A wet trough runs on a drawer slide that enters a housing's mains compartment; nothing that it carries in may reach the electrics. The slide, 27 mm high and 10 mm deep, is screwed to the inner face of a steel side panel. Trough parts follow it in and reach 16.2 mm from that face. The front wall has an opening 32 mm high, centred on the slide and 17.8 mm deep from the panel. From the wall's inner face it is 206.4 mm back to the panel's rear flange, which reaches 20.8 mm inward and has an inside bend radius of 1.2 mm. Water, detergent and solvent drip from the trough. Volume is 150 a year.

The side panel can serve as one wall and its rear flange as the end, so only three walls are left to make: a U, folded from 1.2 mm sheet and welded tight all round. It stays open to the front, where a larger spill can run out. Its floor is level, so single drips stay on it until they dry.

Inside it is 17.8 × 32 mm, flush with the opening. That leaves 2.5 mm above and below the slide and 1.6 mm beside the trough's parts. Outside it reaches 19 mm from the panel, so the 20.8 mm flange covers its end with 1.8 mm left for the weld. The two rear corners next to the panel are cut off by 1.2 mm to clear the flange's bend.

I choose stainless steel 304. Powder doesn't reach far into a slot this narrow and 206 mm long, so plain steel would rust inside, out of sight. The side panel, which forms the fourth wall, keeps that weakness.

The model, in FreeCAD:

```python
"""Slide tunnel. Shuts the slide off from the electrics. It is welded tight to the side panel, the panel's rear flange and the front wall, and is open to the front only.

It is drawn where it sits in the housing: the panel's inner face is at x = -448.8, the front wall's inner face at y = 201.2 and the slide's middle at z = 160. x points from the panel into the housing, y to the back and z up.
"""

import FreeCAD as App
import Part
from FreeCAD import Vector

SHEET = 1.2
HALF = 450
DEPTH = 410
INNER, REAR = HALF - SHEET, DEPTH - SHEET
CABINET_Y = 200
SLIDE_Z = 160
SLIDE_H = 27
WINDOW_H, WINDOW_X = SLIDE_H + 5, (-431, 427)  # the height of the front wall's opening, and the x of its edge; the second x is for the opening at the housing's other end and isn't used here

low, high, front, back = SLIDE_Z - WINDOW_H / 2, SLIDE_Z + WINDOW_H / 2, CABINET_Y + SHEET, REAR - SHEET


def block(x, bottom, top, radius):
    """A block from the panel to x, with its two long edges at x rounded."""
    box = Part.makeBox(x + INNER, back - front, top - bottom, Vector(-INNER, front, bottom))
    bends = [e for e in box.Edges if abs(e.CenterOfMass.x - x) < 0.01 and e.BoundBox.YLength > 1]
    return box.makeFillet(radius, bends)


outside = block(WINDOW_X[0] + SHEET, low - SHEET, high + SHEET, 2 * SHEET)
inside = block(WINDOW_X[0], low, high, SHEET)
tunnel = outside.cut(inside)

corners = [e for e in tunnel.Edges if abs(e.CenterOfMass.x + INNER) < 0.01 and abs(e.CenterOfMass.y - back) < 0.01]
tunnel = tunnel.makeChamfer(SHEET, corners)  # clears the flange's bend

result = tunnel
Part.show(result)
```
